A camera slider stands on two of these, one across each end; that makes 2,000 a year. Take the clamp screw's axis on the inner face as datum.

The plate lies flat on an end block and is held by an M6 hand screw whose bearing face is 14 mm across. The block has two holes, 4.3 mm wide and 4 mm deep, 8 mm either side of the axis, to stop the plate turning.

Two legs pivot 81 mm either side and 11 mm below. Each is clamped on the outer face by an M5 knob screw that reaches 7.9 mm into the plate. A leg has 24 square V-grooves between radii 2.5 and 6.5 mm and must lock in 15° steps without play. The grooves' depth is 0.125 mm for each mm of radius, less 0.1 mm, which keeps the faces apart.

On uneven ground one foot, 97.5 mm from the axis, may carry all 65 N. A gear case passes 15 mm above the axis, from 19 to 61 mm to one side. Expect knocks and outdoor use.

Teeth, pegs and lightening windows on 2,000 plates a year call for die casting in A380. The flat inner face is the parting, with 2° of draft outside and 4° on the cores.

The middle is 5 mm thick under the hand screw. The arms are 8 mm thick, which gives the M5 knob screws their full thread. The crown rises 14 mm above the axis and passes 1 mm under the gear case.

One foot carrying 65 N gives 3.0 N m at the inner end of the arm's slot. The section there has a modulus of about 300 mm³, so the stress is 10 MPa. The strips above and below the slot also bend on their own, which adds about as much. The two cast pegs share 65 x 97.5 / 16 = 396 N each, or 32 MPa in shear at 4 mm diameter.

Each pivot has 24 V-teeth between radii 3.3 and 6.2 mm. They grow with the radius, so their flanks match the grooves along their length. The teeth's inner and outer ends, up to 0.8 mm high, have 4° of draft too; square ends would have none, and would drag as the plate leaves the die. The draft shortens the teeth's crests by 0.08 mm and leaves their flanks in the same planes. Only the screw holes are machined afterwards. A380 resists corrosion poorly, so the plate is painted black for outdoor use.

The model, in CadQuery:

```python
"""Cross plate. Die-cast; its flat inner face is the parting."""

from math import radians, tan
import cadquery as cq

SIDES = (-1, 1)
CLEAR = {3: 3.4, 4: 4.5, 5: 5.5, 6: 6.6}
PEG_Y = 8
PEG_D = 4
PEG_L = 3
PLATE_T, ARM_T, ARM_R, PIVOT_Y, PIVOT_DROP = 5, 8, 8, 81, 11
CROWN_Y, CROWN_Z, ARM_ROOT = 32, 14, 52
ARM_SLOT = (62, 20, 8)  # middle, length, width
PLATE_WINDOW = ((20, -7.5), (34, -7.5), (34, -3), (27.5, 3.5), (20, 3.5))
DRAFT, CORE_DRAFT = 2, 4
ROSETTE_TEETH = 24
ROSETTE_RISE = 0.125
ROSETTE_R = (3.3, 6.2)

PIVOTS = [(side * PIVOT_Y, -PIVOT_DROP) for side in SIDES]


def rosette(radii):
    """A ring of square V-teeth on z = 0, which grow with the radius. Both ends of a tooth have draft."""
    ends = []
    for side, r in zip(SIDES, radii):
        lean = side * tan(radians(CORE_DRAFT))
        crest = ROSETTE_RISE * r / (1 + ROSETTE_RISE * lean)  # height at which the leaning end meets the crest's line
        ends.append(cq.Wire.makePolygon(
            [cq.Vector(r, -ROSETTE_RISE * r, 0), cq.Vector(r, ROSETTE_RISE * r, 0), cq.Vector(r - lean * crest, 0, crest)],
            close=True))
    tooth = cq.Solid.makeLoft(ends, True)
    return cq.Workplane("XY").polarArray(0, 0, 360, ROSETTE_TEETH).eachpoint(lambda loc: tooth.moved(loc), True)


def cross_plate_outline():
    arm_top, bottom = ARM_R - PIVOT_DROP, -ARM_R - PIVOT_DROP
    return (
        cq.Sketch()
        .polygon([(-PIVOT_Y, bottom), (PIVOT_Y, bottom), (PIVOT_Y, arm_top), (ARM_ROOT, arm_top), (CROWN_Y, CROWN_Z),
                  (-CROWN_Y, CROWN_Z), (-ARM_ROOT, arm_top), (-PIVOT_Y, arm_top), (-PIVOT_Y, bottom)])
        .vertices(cq.selectors.BoxSelector((1 - PIVOT_Y, bottom - 1, -1), (PIVOT_Y - 1, CROWN_Z + 1, 1)))
        .fillet(5)
        .reset()
        .push(PIVOTS)
        .circle(ARM_R)
        .reset()
        .clean()
    )


def cross_plate_cores():
    """The die's pins for the window and the slots in the arms."""
    window = cq.Sketch().polygon([*PLATE_WINDOW, PLATE_WINDOW[0]]).vertices().fillet(2.5).reset()
    slots = (
        cq.Workplane("XY")
        .pushPoints([(side * ARM_SLOT[0], -PIVOT_DROP) for side in SIDES])
        .slot2D(*ARM_SLOT[1:])
        .extrude(ARM_T, taper=CORE_DRAFT)
    )
    return cq.Workplane("XY").placeSketch(window).extrude(PLATE_T, taper=CORE_DRAFT).union(slots)


machined = True

step = ARM_T - PLATE_T
above_plate = (
    cq.Workplane("XZ")
    .polyline([(step - ARM_ROOT, PLATE_T), (ARM_ROOT - step, PLATE_T), (ARM_ROOT + step, ARM_T + step), (-ARM_ROOT - step, ARM_T + step)])
    .close()
    .extrude(2 * CROWN_Y, both=True)
)
plate = (
    cq.Workplane("XY")
    .placeSketch(cross_plate_outline())
    .extrude(ARM_T, taper=DRAFT)
    .cut(above_plate)
    .cut(cross_plate_cores())
)

teeth = rosette(ROSETTE_R)
for x, y in PIVOTS:
    plate = plate.union(teeth.translate((x, y, ARM_T)))

for side in SIDES:
    peg = cq.Solid.makeCone(PEG_D / 2, PEG_D / 2 - PEG_L * tan(radians(CORE_DRAFT)), PEG_L,
                            cq.Vector(side * PEG_Y, 0, 0), cq.Vector(0, 0, -1))
    plate = plate.union(cq.Workplane(obj=peg))

if machined:
    plate = plate.cut(cq.Workplane("XY").circle(CLEAR[6] / 2).extrude(PLATE_T))
    plate = plate.cut(cq.Workplane("XY").pushPoints(PIVOTS).circle(5 / 2).extrude(ARM_T))

result = plate
```
